Two cooling fans must come out of a wall-hung inverter from below, for cleaning, with a screwdriver. Design what carries them.

Datum: the middle of the hatch in the duct's flat underside, x to the right, y toward the wall. The hatch is 216 wide and 81 deep. The inverter's housing stands at y = -41, and the flat surface ends at y = 41; sideways there is room to x = ±140. Four M4 nuts sit in the duct at (±122, ±25).

Each fan is 80 × 80 × 25, weighs 115 g, and has 4.4 mm holes on a 71.5 square. It goes up through the hatch and blows upward into fins that spread over 294 mm. Wire guards go underneath, on the fans' own M4 through screws. The fans' leads meet between them and need tying there. Outdoor air, rain spray. We build 60,000 inverters a year.

The load is only about 0.26 kg of fans and guards, so a flat plate does it: 1.5 mm 5052-H32, which stands outdoor air bare. One stroke of a compound die pierces and blanks it, with no bends.

The plate is 264 × 81. It laps the hatch by 24 at each end, where the screws go, and keeps 0.5 from the housing on one long side and from the end of the flat surface on the other.

The fans sit at x = ±66. That spreads their air over the wide fin field and leaves 2 mm between fan and hatch at each end. The air openings are 74 across, which keeps a 3.5 mm strip of metal along each long edge.

Fan holes are 4.5. The four mounting holes are 5, so that the screws find the duct's nuts with 0.5 to spare all round. Two slots, 7 apart between the fans, take a cable tie round the leads.

The part in build123d (millimetres):

```python
"""Fan tray. Carries the fans; with four screws out it comes down from the hanging unit, and the fins lie open for cleaning.

Drawn in the inverter's own axes: x to the right, y up, z away from the wall. The middle of the hatch is at (0, -213, -127),
so the brief's y is -127 - z.
"""

from build123d import *

M4_CLEAR = 4.5
M4_WIDE = 5
SHROUD_HIGH = 423
SHROUD_Y = -1.5
SHEET = 1.5
FAN_HOLES = 71.5
FAN_X = (-66, 66)
FAN_Z = -127
FAN_MOUTH = 74
TRAY_Y = SHROUD_Y - SHROUD_HIGH / 2
TRAY = (264, 81, 3)
TRAY_SCREWS = [(s * 122, FAN_Z + t * 25) for s in (-1, 1) for t in (-1, 1)]  # as x and z
TRAY_TIE_Z, TIE_SLOT, TIE_SLOTS_APART = -132, (6, 3), 7


def square(pitch):
    return [(s * pitch / 2, t * pitch / 2) for s in (-1, 1) for t in (-1, 1)]


with BuildPart() as tray:
    with BuildSketch(Plane.XZ.offset(-TRAY_Y)):
        with Locations((0, FAN_Z)):
            RectangleRounded(*TRAY)
        with Locations(*[(x, FAN_Z) for x in FAN_X]):
            Circle(FAN_MOUTH / 2, mode=Mode.SUBTRACT)
            with Locations(*square(FAN_HOLES)):
                Circle(M4_CLEAR / 2, mode=Mode.SUBTRACT)
        with Locations(*TRAY_SCREWS):
            Circle(M4_WIDE / 2, mode=Mode.SUBTRACT)
        with Locations((0, TRAY_TIE_Z)), GridLocations(TIE_SLOTS_APART, 0, 2, 1):
            SlotOverall(*TIE_SLOT, rotation=90, mode=Mode.SUBTRACT)  # for the tie round the fans' leads
    extrude(amount=SHEET)

result = tray.part
```
